An outdoor connector's lid must keep water out to IP67, and this is its seal. The mouth carries a rounded bead 1.3 mm wide on a circle of 33.7 mm inner radius; at 6 o'clock the bead swings out on two tangents to pass a keyway at 40 to 41.3 mm from the axis. With the lid locked, the bead's crest stands 3.5 mm from the lid's flat seat, and later up to 0.6 mm closer. The lid has a hub of 29 mm radius and 4 mm high, lobed the same way to 35.3 mm, and a rim 1 mm high that starts at 33.7 mm radius. The lid's hand-turned lock can supply at most about 150 N. The seal is glued to the lid, which holds it on the hub and shuts the way round its foot.

Chloroprene rubber of 60 Shore A withstands weather and mud, and compression moulding round a lobed core gives an unbroken ring.

Pressing the bead 1.5 mm into solid rubber would take some 300 N (220 × 1.3 mm at about 1.1 MPa), twice what the lock can give, so the seal bends instead. A foot 5 mm thick sits against the hub and ends at 31.6 mm radius. From its mouth side a lip 2.5 mm thick reaches out to 36 mm, under the bead. The locked bead pushes the lip back by up to 1.5 mm, which is the gap to the lid's rim; from there the rim backs it. I estimate 85 N, to be tested.

Water that gets in behind the lip from outside presses it harder onto the bead.

Lip, foot and opening all follow the bead's lobe, so the seal passes outside the keyway. The lobed opening fits the hub at one angle only.

CAD program (CadQuery, mm):

```python
"""Lid gasket. Z = 0 is its mouth side, Z = 5 lies on the lid's seat, and 6 o'clock is toward -Y."""

from math import cos, radians, sin
import cadquery as cq

LOBE_Y, LOBE_ANGLE = 33, 36  # bead and gasket swing out round the keyway
GASKET_T = 5
GASKET_R = 36
HUB_R = 29
FOOT_R = 31.6
LIP_T = 2.5


def lobed(r, height):
    """The line of the mouth's seal: a round of radius r, with two tangents to a lobe outside the keyway."""
    x, y = sin(radians(LOBE_ANGLE)), -cos(radians(LOBE_ANGLE))
    lobe = r - LOBE_Y * cos(radians(LOBE_ANGLE))
    return (
        cq.Workplane("XY")
        .moveTo(r * x, r * y)
        .threePointArc((0, r), (-r * x, r * y))
        .lineTo(-lobe * x, -LOBE_Y + lobe * y)
        .threePointArc((0, -LOBE_Y - lobe), (lobe * x, -LOBE_Y + lobe * y))
        .close()
        .extrude(height)
    )


# 60 Shore A, drawn free: the mouth's bead bends its lip back, and water behind the lip presses it tighter
gasket = lobed(GASKET_R, LIP_T).union(lobed(FOOT_R, GASKET_T))
lip_back = gasket.faces("|Z").faces("<Z[1]").val()
gasket = gasket.newObject(lip_back.innerWires()[0].Edges()).fillet(0.5)
gasket = gasket.cut(lobed(HUB_R, GASKET_T))

result = gasket
```
